- Left side of an excavator's cab, round the driver's doorway.
- Datum: x from the slewing axis (front negative), y to the right, z from the ground; mm.
- In plan the cab's side starts at (−360, −975) and runs into an arc of radius 900 about (100, −180). At x 464 the rear wall takes over.
- Below: cab base, top at z 1,041. Above: the roof's edge at z 2,590, which laps over the wall.
- In front: a post that leans back 4°, its rear edge at x −350 at the base.
- The driver needs a way in about 600 mm wide and 1,400 mm high. A seal at least 15 mm wide must lie flat all round it.
- A 30 kg door hangs on brackets at z 1,107 and 2,558.
- Rain and door slams; 600 a year.

The cab's side curves one way only, so this wall needs no press tool. It is laser cut from 2.5 mm DC01 sheet, rolled to the 900 mm radius and welded to base, post and roof.

The doorway is 680 mm wide at the sill and 1,445 mm high. Its front edge leans back by the same 4° as the post. That keeps a strip about 39 mm wide along the whole front, which is room for the seal. An upright edge would either cut into the post at the top or waste width at the sill.

About 90 mm of sheet remains behind the opening, 69 mm below and 50 mm above, so the door's brackets have metal to weld to. The corners are rounded by 30 to 80 mm, so that slams do not start cracks there. The top edge stands 15 mm above the roof's edge for the lap weld.

The model, in FreeCAD:

```python
"""Left cab wall."""

from math import asin, atan2, cos, degrees, dist, radians, sin, tan
import FreeCAD as App
import Part
from FreeCAD import Vector


def polar(r, angle, about=(0, 0)):
    return about[0] + r * cos(radians(angle)), about[1] + r * sin(radians(angle))


def bearing(a, b):
    return degrees(atan2(b[1] - a[1], b[0] - a[0]))


FRONT_X = -420
FLOOR_Z = 1035
CAB_Y = -625
POST = 70
LEAN = 4
CAB_T = 2.5
CAB_BASE_T = 6
EAVE_Z = 2590
CAB_Z, WALL_TOP = FLOOR_Z + CAB_BASE_T, EAVE_Z + 15
SIDE_C = (100, -180)
SIDE_R = 900
REAR_C = (330, CAB_Y)
REAR_R = 400
FRONT_CORNER = (-360, CAB_Y - 350)
DOORWAY = [(-305, 1110, 50), (375, 1110, 30), (375, 2555, 30), (-204, 2555, 80)]

# Headings of the straights before and after the side arc
come = bearing(FRONT_CORNER, SIDE_C) - degrees(asin(SIDE_R / dist(FRONT_CORNER, SIDE_C)))
go = bearing(SIDE_C, REAR_C) - degrees(asin((REAR_R - SIDE_R) / dist(SIDE_C, REAR_C)))

# Doorway, through the side
door_y = CAB_Y - 400
corners = [Vector(x, door_y + 250, z) for x, z, r in DOORWAY]
rounds = []
for i, (x, z, r) in enumerate(DOORWAY):
    corner = corners[i]
    back = (corners[i - 1] - corner).normalize()
    ahead = (corners[(i + 1) % 4] - corner).normalize()
    half = back.getAngle(ahead) / 2
    middle = corner + (back + ahead).normalize() * (r / sin(half) - r)
    rounds.append(Part.Arc(corner + back * (r / tan(half)), middle, corner + ahead * (r / tan(half))))
edges = []
for arc, following in zip(rounds, rounds[1:] + rounds[:1]):
    edges.append(arc.toShape())
    edges.append(Part.LineSegment(arc.EndPoint, following.StartPoint).toShape())
opening = Part.Face(Part.Wire(edges)).extrude(Vector(0, -500, 0))

foot = FRONT_X + POST / cos(radians(LEAN)) + 0.9
inner_r = SIDE_R - CAB_T

# Flat front part, from the inner skin of the sheet outwards
start = polar(-CAB_T, come - 90, FRONT_CORNER)
seam = polar(inner_r, come - 90, SIDE_C)
nodes = [
    (foot, CAB_Z),
    (seam[0], CAB_Z),
    (seam[0], WALL_TOP),
    (foot + (WALL_TOP - CAB_Z) * tan(radians(LEAN)), WALL_TOP),
]
points = [Vector(x, start[1] + (x - start[0]) * tan(radians(come)), z) for x, z in nodes]
skin = Part.Face(Part.makePolygon(points + points[:1])).cut(opening)
flat = skin.Faces[0].extrude(Vector(*polar(CAB_T, come - 90), 0))

# Rolled part, with radial ends
inner, outer = [
    [Vector(*polar(r, angle - 90, SIDE_C), CAB_Z) for angle in (come, (come + go) / 2, go)]
    for r in (inner_r, SIDE_R)
]
profile = Part.Wire([
    Part.Arc(*inner).toShape(),
    Part.LineSegment(inner[2], outer[2]).toShape(),
    Part.Arc(*reversed(outer)).toShape(),
    Part.LineSegment(outer[0], inner[0]).toShape(),
])
curved = Part.Face(profile).extrude(Vector(0, 0, WALL_TOP - CAB_Z))


def splay(p, depth):
    """Point at a depth from the roll axis, on the radius through p on the inner skin."""
    angle = asin((p.x - SIDE_C[0]) / inner_r)
    return Vector(SIDE_C[0] + depth * tan(angle), SIDE_C[1] - depth, p.z)


# Doorway through the rolled part, with its edges square to the faces
NEAR, FAR = 800, 950
STEPS = 60
rows = []
for arc in rounds[1:]:
    first, last = arc.FirstParameter, arc.LastParameter
    rows.append([arc.value(first + (last - first) * i / STEPS) for i in range(STEPS + 1)])
# The front side of this cutter stands clear of the rolled part
rows.append([Vector(rows[-1][-1].x, door_y, DOORWAY[0][1])])

faces = []
bends = []
for depth in (NEAR, FAR):
    curves = []
    for row in rows[:3]:
        curve = Part.BSplineCurve()
        curve.interpolate(
            Points=[splay(p, depth) for p in row],
            Parameters=[float(i) for i in range(STEPS + 1)],
        )
        curves.append(curve.toShape())
    bends.append(curves)
    edges = []
    for i, row in enumerate(rows):
        if i < 3:
            edges.append(curves[i])
        a, b = row[-1], rows[(i + 1) % 4][0]
        edges.append(Part.LineSegment(splay(a, depth), splay(b, depth)).toShape())
    faces.append(Part.Face(Part.Wire(edges)))
for near, far in zip(*bends):
    faces.append(Part.makeRuledSurface(near, far))
for i, row in enumerate(rows):
    a, b = row[-1], rows[(i + 1) % 4][0]
    points = [splay(a, NEAR), splay(b, NEAR), splay(b, FAR), splay(a, FAR)]
    faces.append(Part.Face(Part.makePolygon(points + points[:1])))
curved = curved.cut(Part.Solid(Part.Shell(faces)))

# Upright rolled sheet, with its edges square to its faces
result = flat.fuse(curved).removeSplitter()
Part.show(result)
```
